I need the side plate that carries a retracting drone leg and its servo, 100 a year. Origin at the gear rail's axis, x outward, z up, in mm. The 12 mm rail passes through at (0, 0). The plate bolts to a block with M4 screws at (-19, 0) and (13, 0). The leg turns on an 8 mm pin at (4, -41). The crank's bush, 23 mm outside, is pressed in at (44, -13). An M3 screw at (30.5, -22.3) holds a stop post. A second plate, 51.2 mm away across the block, carries the other ends of leg pin, crank and stop post. The servo stands on four pillars with M3 studs at (11.6, -26.9), (9.0, -17.2), (59.4, -14.0) and (56.9, -4.4). The airframe's underside is at z = 21.5. A hard landing forces crank and leg pin apart with about 600 N on this plate.

All the pivots lie in one plane, so a flat plate holds them. I cut it by laser from 4 mm 6061, but a laser's hole is no bearing seat, so pivots, screw holes and threads are finished in a jig that also keeps their spacing.

The thickness gives the servo's studs eight turns of M3 thread, so no nuts are needed. At the leg pin, 600 N over 8 x 4 mm is 19 MPa.

The outline, 87 x 59 mm, follows the holes. About 5 mm of metal stays round the leg pin and 7.5 mm outside and above the crank's bush. Two of the servo's studs stand in that rim: their holes leave 2.5 mm to the bush's, and one leaves 2.1 mm to the plate's edge. The block locates the rail, so here the hole is 12.2 mm and merely clears it. The M4 holes are 4.2 mm. On screws 32 mm apart that still lets the leg pin's hole stray by 0.26 mm, so the screws are tightened only once leg pin and crank sit in both plates, which brings the pivots in line.

The part in FreeCAD (millimetres):

```python
"""Servo plate."""

import math
import FreeCAD as App
import Part
from FreeCAD import Vector

GLUE_GAP = 0.2  # on the diameter, so that the rail passes freely; nothing is bonded here
RAIL_D = 12
GEAR_RAIL = (106, 487)
HEAD_SCREWS = (87, 119)
HEAD_HOLE = 4.2
SIDE_T = 4
SIDE_OUTLINE = [(82, 496, 3), (124, 496, 2), (127, 493, 2), (167, 493, 3), (169, 481, 6), (169, 467, 3), (162, 461, 3), (162, 448, 1.5), (152, 448, 2), (144, 458, 5), (121, 458, 4), (118.5, 437, 7), (101, 437, 7), (98, 470, 8), (82, 478, 3)]
LEG_PIVOT = (110, 446)
LEG_SPLAY = 21.5
LEG_PIN_D = 8
ANKLE = 40
CRANK_AT = (150, 474)
CRANK_R = 5.5
PAST_CENTRE = 3
CRANK_BUSH_D = 23
STOP_D = 6
STOP_ALONG = 14
SERVO_SCREWS = [(x, y) for x in (-34.85, 14.65) for y in (-5, 5)]
SERVO_TILT = 15


def polar(radius, angle):
    return radius * math.cos(math.radians(angle)), radius * math.sin(math.radians(angle))


def turned(point, angle):
    """A point of a plan, turned about the origin."""
    c, s = polar(1, angle)
    return point[0] * c - point[1] * s, point[0] * s + point[1] * c


def profile(corners):
    """A polygon; a third number rounds that corner."""
    points, turns = [Vector(c[0], c[1], 0) for c in corners], []
    for k, (here, corner) in enumerate(zip(points, corners)):
        back = (points[k - 1] - here).normalize()
        ahead = (points[(k + 1) % len(points)] - here).normalize()
        r, half = corner[2] if len(corner) > 2 else 0, back.getAngle(ahead) / 2
        if r:
            middle = (back + ahead).normalize()
            turns.append([here + back * (r / math.tan(half)), here + middle * (r / math.sin(half) - r), here + ahead * (r / math.tan(half))])
        else:
            turns.append([here])
    edges = []
    for turn, following in zip(turns, [*turns[1:], turns[0]]):
        if len(turn) > 1:
            edges.append(Part.Arc(*turn).toShape())
        if (turn[-1] - following[0]).Length > 1e-6:
            edges.append(Part.makeLine(turn[-1], following[0]))
    return Part.Face(Part.Wire(edges))


def slab(sketch, start, end):
    """Extrudes a sketch from start to end along z."""
    return sketch.translated(Vector(0, 0, start)).extrude(Vector(0, 0, end - start))


def bore(shape, points, d):
    for x, y in points:
        shape = shape.cut(Part.makeCylinder(d / 2, 2 * SIDE_T, Vector(x, y, -SIDE_T)))
    return shape


def leg_point(along, out=0, y=0, lift=0):
    """A point of the right leg: so far down it from the pivot, and so far outward."""
    u, w = turned((out, -along), LEG_SPLAY + lift)
    return Vector(LEG_PIVOT[0] + u, y, LEG_PIVOT[1] + w)


def slope_of(v):
    return math.degrees(math.atan2(v.z, v.x))


def upright(radius, angle):
    x, z = polar(radius, angle)
    return Vector(x, 0, z)


CRANK_POINT = Vector(CRANK_AT[0], 0, CRANK_AT[1])
CRANK_ANGLE = slope_of(leg_point(ANKLE) - CRANK_POINT) - PAST_CENTRE
STOP_POINT = CRANK_POINT + upright(STOP_ALONG, CRANK_ANGLE) + upright(CRANK_R + STOP_D / 2, CRANK_ANGLE - 90)
PILLAR_HOLES = [(CRANK_AT[0] + x, CRANK_AT[1] + y) for x, y in (turned(p, SERVO_TILT) for p in SERVO_SCREWS)]


def side_plate():
    """x runs outward and y up (the brief's z), from the aircraft's origin: the rail's axis, the brief's datum, is at (106, 487). The plate lies on both sides of z = 0."""
    side = slab(profile(SIDE_OUTLINE), -SIDE_T / 2, SIDE_T / 2)
    side = bore(side, [GEAR_RAIL], RAIL_D + GLUE_GAP)
    side = bore(side, [LEG_PIVOT], LEG_PIN_D)
    side = bore(side, [(STOP_POINT.x, STOP_POINT.z)], 3.2)
    return bore(side, [(x, GEAR_RAIL[1]) for x in HEAD_SCREWS], HEAD_HOLE)


plate = side_plate()
plate = bore(plate, [CRANK_AT], CRANK_BUSH_D)
plate = bore(plate, PILLAR_HOLES, 3)

result = plate
Part.show(result)
```
